Oil for the gripper has to pass from still hoses into a rolling barrel. Design the still sleeve round it. All lengths are from the arm's end face.

The barrel's journal is 69.8 mm, between a shoulder at 70 and a crosshead at 198. It carries the seals (76, 96, 162, 182), guide rings and two oil grooves (86, 172), for a 70 mm bore at up to 140 bar.

Bolted on, with face distance from the axis:
- Left, 49: valve with a 4 mm port at 86, O-ring 6 × 2, M5 at (±14, 86) and (0, 120); camera, M5 at (±14, 146).
- Top, 49: camera holder 24 deep from 112, two M5 32 apart.
- Right, 52: M10 × 1 fitting at 172.
- Bottom, 52: anti-rotation strap, M6 at 114 and 150, 6 mm dowels at 80 and 184.

Twelve a year. Seals slide in from one end.

Seals and guides need a round, smooth bore, so the sleeve is turned first, 70 mm inside and 108 mm outside, and the seats are milled afterwards. It runs from 70.2 to 197.8 mm, 0.2 mm short of its neighbours at each end.

The flats at 49 mm leave a 14 mm wall. At 140 bar that gives a hoop stress of about 43 MPa away from the holes (14 × (49² + 35²)/(49² − 35²)), low for 6061-T6, so steel would only add weight at the arm's tip.

Where the ports enter, the bore has shallow reliefs, 0.6 mm deep with ramped sides, so that the seals slide past without meeting a sharp hole. The end that slides over the seals, at 70.2 mm, has a 20° lead-in 3 mm long, which opens the bore to 72.2 mm. A plain 45° bevel could nick the seals, which want about 20° (the reliefs' sides have 22°). The lead-in's inner edge is rounded to 2 mm and runs out at 73.6 mm, short of the seal at 76. The other end passes no seal and keeps a 45° bevel. The deepest screw holes, on the middle lines, lie between the two sealed zones. That space has no drain, so oil that leaks past a seal can put it under pressure, but even at 140 bar the 2 mm left under a 5 mm drill hole would bear only about 16 MPa (0.75 × 14 × (2.5/2)²). The dowel holes are reamed 104 mm apart, so the dowels take the seals' drag and the M6 screws only clamp.

The model, in build123d:

```python
"""Union collar. The rotary union's still sleeve. Its ports open into ramped reliefs, so that the seals pass them unharmed.
z runs outward from the arm's end face, x toward the top and y to the right."""

import math
from build123d import *

PITCH = {3: 0.5, 4: 0.7, 5: 0.8, 6: 1, 8: 1.25, 10: 1.5, 12: 1.75}
TAP_DRILL = {3: 2.5, 4: 3.3, 5: 4.2, 6: 5, 8: 6.8, 10: 8.5, 12: 10.2}
DOWEL_D = 6
DOWEL_DEPTH = 8.5
JOURNAL_D = 70
COLLAR_D = 108
COLLAR_Z = 70
BARREL_END = 198
OIL_Z = (86, 172)
PORT_RELIEF = (11, 0.6)
LEAD_IN = (3, 20, 2)  # length, angle, and radius of the inner edge
PORT_SEAT = (10, 1.5)
COLLAR_FLAT = 49
STRAP_FLAT = 52
STRAP_Z = (114, 150)
HOLDER_Z = 112
HOLDER_T = 24
HOLDER_Y = 16
COLLAR_VALVE_SCREWS = [(-14, OIL_Z[0]), (14, OIL_Z[0]), (0, 120)]
SIDE_CAMERA_SCREWS = [(-14, 146), (14, 146)]
STRAP_DOWELS = (80, 184)
X, Y, Z = Vector(1, 0, 0), Vector(0, 1, 0), Vector(0, 0, 1)
CUT = Mode.SUBTRACT


def sin(angle):
    return math.sin(math.radians(angle))


def tan(angle):
    return math.tan(math.radians(angle))


def frame(origin, z, x=None):
    return Plane(origin=origin, x_dir=x, z_dir=z).location


def outline(corners):
    """A face through corners (x, y), or (x, y, radius) where one is rounded."""
    points, ends = [Vector(c[0], c[1]) for c in corners], []
    if sum(a.cross(b).Z for a, b in zip(points, points[1:] + points[:1])) < 0:
        points, corners = points[::-1], corners[::-1]
    for k, corner in enumerate(corners):
        here = points[k]
        back, on = (points[k - 1] - here).normalized(), (points[(k + 1) % len(points)] - here).normalized()
        half, radius = back.get_angle(on) / 2, corner[2] if len(corner) > 2 else 0
        if radius:
            crown = here + (back + on).normalized() * (radius / sin(half) - radius)
            ends.append((here + back * (radius / tan(half)), crown, here + on * (radius / tan(half))))
        else:
            ends.append((here,))
    edges = []
    for this, following in zip(ends, ends[1:] + ends[:1]):
        if len(this) == 3:
            edges.append(Edge.make_three_point_arc(*this))
        if (following[0] - this[-1]).length > 1e-6:
            edges.append(Edge.make_line(this[-1], following[0]))
    return Face(Wire(edges))


def oblong(x0, x1, y0, y1, radius=0):
    return outline([(x0, y0, radius), (x1, y0, radius), (x1, y1, radius), (x0, y1, radius)])


def turned(profile, mode=Mode.ADD):
    """Revolves corners (radius, z) about z."""
    revolve(Plane.XZ * outline(profile), Axis.Z, mode=mode)


def block(x0, x1, y0, y1, z0, z1, radius=0, mode=Mode.ADD):
    extrude(Pos(0, 0, z0) * oblong(x0, x1, y0, y1, radius), z1 - z0, dir=Z, mode=mode)


def boss(diameter, at, along, length, mode=Mode.ADD):
    add(Solid.make_cylinder(diameter / 2, length, Plane(origin=at, z_dir=along)), mode=mode)


def drilled(diameter, at, along, depth):
    """A blind hole with the drill's point."""
    section = Plane.XZ * outline([(0, 0), (diameter / 2, 0), (diameter / 2, depth), (0, depth + diameter / 2 / tan(59))])
    add(frame(at, along) * Solid.revolve(section, 360, Axis.Z), mode=CUT)


def tapped(size, at, along, depth):
    """A blind thread, drilled two pitches deeper."""
    drilled(TAP_DRILL[size], at, along, depth + 2 * PITCH[size])
    boss(size, at, along, depth, CUT)


def reamed(at, along):
    """A dowel's blind hole."""
    drilled(DOWEL_D - 0.2, at, along, DOWEL_DEPTH + 1)
    boss(DOWEL_D, at, along, DOWEL_DEPTH, CUT)


start, end, bore, (width, depth) = COLLAR_Z + 0.2, BARREL_END - 0.2, JOURNAL_D / 2, PORT_RELIEF
outer, (lead, slope, blend) = COLLAR_D / 2, LEAD_IN
with BuildPart() as collar:
    turned([(bore + lead * tan(slope), start), (outer - 1.5, start), (outer, start + 1.5), (outer, end - 1.5), (outer - 1.5, end),
            (bore + 1.5, end), (bore, end - 1.5), (bore, start + lead, blend)])  # the lead-in slides over the seals
    for z in OIL_Z:
        ramp = [(0, width / 2 + 1.5), (bore, width / 2 + 1.5), (bore + depth, width / 2)]
        turned([(r, z - half) for r, half in ramp] + [(r, z + half) for r, half in ramp[::-1]], CUT)
    block(COLLAR_FLAT, COLLAR_D, -40, 40, HOLDER_Z - 1, HOLDER_Z + HOLDER_T + 1, mode=CUT)
    block(-COLLAR_D, -STRAP_FLAT, -40, 40, start, end, mode=CUT)
    block(-40, 40, -COLLAR_D, -COLLAR_FLAT, start, end, mode=CUT)
    block(-40, 40, STRAP_FLAT, COLLAR_D, OIL_Z[1] - 13, OIL_Z[1] + 13, mode=CUT)
    for s in (-1, 1):
        tapped(5, (COLLAR_FLAT, s * HOLDER_Y, HOLDER_Z + HOLDER_T / 2), -X, 10)
    for z in STRAP_Z:
        tapped(6, (-STRAP_FLAT, 0, z), X, 11.5)
    for z in STRAP_DOWELS:
        reamed((-STRAP_FLAT, 0, z), X)
    for x, z in COLLAR_VALVE_SCREWS + SIDE_CAMERA_SCREWS:
        tapped(5, (x, -COLLAR_FLAT, z), Y, 9)
    boss(PORT_SEAT[0], (0, -COLLAR_FLAT, OIL_Z[0]), Y, PORT_SEAT[1], CUT)  # for an O-ring 6 x 2 under the valve
    boss(4, (0, 0, OIL_Z[0]), -Y, COLLAR_D, CUT)
    boss(10, (0, 0, OIL_Z[1]), Y, COLLAR_D, CUT)  # M10 x 1 oil port

result = collar.part
```
